Needed: the smooth pulley of a belt tensioner, 70 mm across, 100,000 a year. z is measured forward from the arm's face.

The belt's back runs on it, 21.4 mm wide, middle at z 15.25, wandering up to 2 mm each way, and presses with 650 N. The pulley turns at up to 14,000 rpm on a 6203 bearing (40 mm outside, 12 mm wide, rear face at z 7.5), whose inner ring is 24.4 mm across and stands still. The arm's face lies directly behind.

A dust cap closes the front. It needs a 42 mm bore to centre in, a seat at z 25, and free space behind that to z 22.5 between radius 24.4 and 25.8. Its three legs, 120° apart, are 3.1 mm wide and 1.2 mm thick, with the outer face at radius 25.85. Their 0.8 mm outward barbs must catch behind an edge at z 12.5.

Conditions: -40 to 120 °C, spray. Our moulds have no side slides.

At this volume, moulding the pulley round the bearing saves a press fit and its tolerance. PA6-GF30 flows over both faces of the outer ring, and 2 mm lips lock it there, well clear of the inner ring.

The tread is 27.5 mm wide, which leaves 3 mm beside the belt on each side. The mould parts at its front edge, so no seam runs under the belt. The 0.5° of draft that this needs makes the front the larger end, against the pulley's lean under load.

Thick plastic would sink and warp, so the rim is 2.2 mm, the web 2 mm and the hub 3 mm, with 27 ribs of 1.2 mm on each side. Near the hub the front ribs drop to z 21.5 to clear the cap's edge.

The hub's collar gives the cap its 42 mm bore and its seat. Three windows in the web let the legs through, and the web's rear face at z 12.5 holds the barbs.

CAD program (FreeCAD, mm):

```python
"""Pulley."""

from math import asin, atan2, cos, degrees, radians, sin, tan
import FreeCAD as App
import Part
from FreeCAD import Vector

draft_a = 1.5
pulley_d, pulley_w, pulley_z, rim_t, ribs, rib_t, rib_a, rib_knee = 70, 27.5, 1.5, 2.2, 27, 1.2, 10, 28
tread_draft = 0.5  # the tread widens to the front, against the pulley's lean under the belt
bearing_d = 40
bearing_w = 12
bearing_z, web_t, lip, hub_t = 7.5, 2, 2, 3
web_z = bearing_z + bearing_w / 2
cap_d = 51.5
cap_z = 26.5
cap_wall = 1.5
collar_r = bearing_d / 2 + 1  # the hub's bore, which centres the cap
catches = 3
catch_w = 3.1
catch_t = 1.2
barb = 0.8
catch_a = rib_a - 180 / ribs
catch_r = cap_d / 2 + 0.1


def outline(*corners):
    """A polygon; a third number rounds that corner."""
    points = [Vector(c[0], c[1], 0) for c in corners]
    count = len(points)
    bends = []
    for i, corner in enumerate(corners):
        point = points[i]
        if len(corner) == 2:
            bends.append([point])
            continue
        radius = corner[2]
        before = (points[i - 1] - point).normalize()
        after = (points[(i + 1) % count] - point).normalize()
        half = before.getAngle(after) / 2
        middle = (before + after).normalize()
        reach = radius / tan(half)
        bends.append([
            point + before * reach,
            point + middle * (radius / sin(half) - radius),
            point + after * reach,
        ])
    edges = []
    for i, bend in enumerate(bends):
        if len(bend) == 3:
            edges.append(Part.Arc(*bend).toShape())
        edges.append(Part.LineSegment(bend[-1], bends[(i + 1) % count][0]).toShape())
    return Part.Wire(edges)


def polar(radius, angle):
    return Vector(radius * cos(radians(angle)), radius * sin(radians(angle)), 0)


def turned(*corners):
    """A solid of revolution about z, from (r, z) corners."""
    face = Part.Face(outline(*corners)).rotated(Vector(0, 0, 0), Vector(1, 0, 0), 90)
    return face.revolve(Vector(0, 0, 0), Vector(0, 0, 1), 360)


def drafted(plan, start, end, angle=draft_a, rounded=0):
    """A plan drawn along z from start to end, narrowing by the draft; its far edge may be rounded.

    The plan is a function that gives its wire for an inset.
    """
    inset = abs(end - start) * tan(radians(angle))
    near = plan(0).translated(Vector(0, 0, start))
    far = plan(inset).translated(Vector(0, 0, end))
    body = Part.makeLoft([near, far], True, True)
    if rounded:
        face = min(body.Faces, key=lambda f: abs(f.CenterOfMass.z - end))
        body = body.makeFillet(rounded, face.Edges)
    return body


def around(shape, first, count):
    """Copies of a shape, evenly spaced about z from the first angle."""
    return [
        shape.rotated(Vector(0, 0, 0), Vector(0, 0, 1), first + i * 360 / count)
        for i in range(count)
    ]


def window(inset):
    depth = catch_t + barb + 0.4
    x1, x2 = -depth + inset, -inset
    y = (catch_w + 0.2) / 2 - inset
    radius = 0.2 - inset
    return outline((x1, -y, radius), (x2, -y, radius), (x2, y, radius), (x1, y, radius))


def windows():
    """The holes in the pulley's web for the cap's legs."""
    hole = drafted(window, web_z + web_t, web_z - web_t)
    return around(hole.translated(Vector(catch_r + 0.1, 0, 0)), catch_a, catches)


r, seat, front = pulley_d / 2, bearing_d / 2, pulley_z + pulley_w
low, high, collar = bearing_z, bearing_z + bearing_w, cap_z - cap_wall
rim, hub, slope = r - rim_t, seat + hub_t, pulley_w / 2 * tan(radians(tread_draft))

pitch, inner = 360 / ribs, hub + 0.2


def pocket(inset):
    """A pocket between two ribs."""
    r1, r2 = inner + inset, rim - inset
    radius = 0.8 - inset
    y = rib_t / 2 + 0.8  # the height of the corners' centres over the rib's middle
    inner_a = degrees(asin(y / (r1 + radius)))
    rim_a = degrees(asin(y / (r2 - radius)))
    inner_c, rim_c = polar(r1 + radius, inner_a), polar(r2 - radius, rim_a)

    # the side along the first rib, from the hub to the rim, and its mirror image along the next
    side = [
        polar(r1, inner_a),
        inner_c + polar(radius, inner_a / 2 - 135),
        inner_c + Vector(0, -radius, 0),
        rim_c + Vector(0, -radius, 0),
        rim_c + polar(radius, (rim_a - 90) / 2),
        polar(r2, rim_a),
    ]
    other = [polar(p.Length, pitch - degrees(atan2(p.y, p.x))) for p in side]
    curves = [
        Part.Arc(side[0], side[1], side[2]),
        Part.LineSegment(side[2], side[3]),
        Part.Arc(side[3], side[4], side[5]),
        Part.Arc(side[5], polar(r2, pitch / 2), other[5]),
        Part.Arc(other[5], other[4], other[3]),
        Part.LineSegment(other[3], other[2]),
        Part.Arc(other[2], other[1], other[0]),
        Part.Arc(other[0], polar(r1, pitch / 2), side[0]),
    ]
    return Part.Wire([c.toShape() for c in curves])


# rim with its plain tread, the ribs' outline, and the hub with lips over the 6203's outer ring and a collar to each side
pulley = turned(
    (r - slope, pulley_z), (r + slope, front, 0.4), (rim - 0.1, front), (rim - 0.2, front - 1), (rib_knee, high + lip, 6),
    (hub, high + lip), (hub - 0.1, collar), (collar_r, collar), (collar_r - 0.1, high + lip, 0.5),
    (seat - lip + 0.1, high + lip), (seat - lip, high), (seat, high), (seat, low), (seat - lip, low),
    (seat - lip + 0.1, low - lip), (collar_r - 0.1, low - lip, 0.5), (collar_r, pulley_z), (hub - 0.1, pulley_z),
    (hub, low - lip), (rib_knee, low - lip, 6), (rim - 0.2, pulley_z + 1), (rim - 0.1, pulley_z),
)
for start, end in ((front, web_z + web_t / 2), (pulley_z, web_z - web_t / 2)):
    tool = drafted(pocket, start, end, 0.8, 0.4)
    pulley = pulley.cut(around(tool, rib_a, ribs))
pulley = pulley.cut(windows())

result = pulley.removeSplitter()
Part.show(result)
```
